Two motor-driver chips on a circuit board lose up to 3.3 W each. Bring that heat to the aluminium end cap, which faces the board.

From the cap's inner face, the board's near face is 30.4 mm away. The hot area lies 8 mm right of the motor's axis and level with it. It is covered by a soft thermal pad, 24 high, 10 wide and 2 thick, which should be squeezed to 1.6. The pad is bonded to your part.

Plug housings stand on the board to either side, with edges 1.85 and 14.15 right of the axis. The cap has two M3 threads, one above the other, 33 apart and centred on the pad. The part is mounted on the cap before the cap is closed, so it must not push harder on the board than the pad does. Yearly need: 1,000.

The length follows from the gap: 30.4 less 1.6 of squeezed pad is 28.8 mm. The pad alone touches the board, so it takes up the tolerances.

The plugs leave 12.3 mm between them. A column 10 mm wide stands 1.15 mm clear of each and matches the pad, as does its height of 24 mm.

Aluminium is the material for it. At 167 W/mK the column drops 6.6 × 0.0288 / (167 × 0.00024) = 4.7 K with both chips at their worst, so copper would gain little. I saw it from 6061-T6 bar and mill the steps.

At the cap end the column widens into a foot 42 mm high and 5 thick, with two 3.4 mm holes 33 apart. The M3 heads then sit 1.75 mm clear of the column, and a key can reach them from the board's side. The foot also more than covers the column's section where the heat enters the cap.

The model, in FreeCAD:

```python
"""Heat block. Stands on the cap and presses the thermal pad onto the board's hot area.

Its origin is on the cap's inner face, 8 right of the motor's axis and level with it; z points to the board and y is upright.
"""

import FreeCAD as App
import Part
from FreeCAD import Vector

CLEAR = {2: 2.4, 3: 3.4, 4: 4.5}
MOTOR_FLANGE = 5
CAP_T = 10
HOUSING_L = 105
SPIGOT_H = 2
PILLAR_L = 64
BOARD_T = 1.6
HEAT_W = 10
HEAT_H = 24
HEAT_FOOT_H = 42
HEAT_FOOT_T = 5
HEAT_SCREW_PITCH = 33
PAD_GAP = 1.6
BLOCK_Y = CAP_T + HOUSING_L
MOTOR_Y = BLOCK_Y - SPIGOT_H
BOARD_Y = MOTOR_Y - MOTOR_FLANGE - PILLAR_L
HEAT_Y = CAP_T + SPIGOT_H
HEAT_L = BOARD_Y - BOARD_T - PAD_GAP - HEAT_Y

foot = Part.makeBox(HEAT_W, HEAT_FOOT_H, HEAT_FOOT_T, Vector(-HEAT_W / 2, -HEAT_FOOT_H / 2, 0))
block = Part.makeBox(HEAT_W, HEAT_H, HEAT_L, Vector(-HEAT_W / 2, -HEAT_H / 2, 0))
block = block.fuse(foot).removeSplitter()
for y in (-HEAT_SCREW_PITCH / 2, HEAT_SCREW_PITCH / 2):
    block = block.cut(Part.makeCylinder(CLEAR[3] / 2, HEAT_FOOT_T + 2, Vector(0, y, -1)))

result = block
Part.show(result)
```
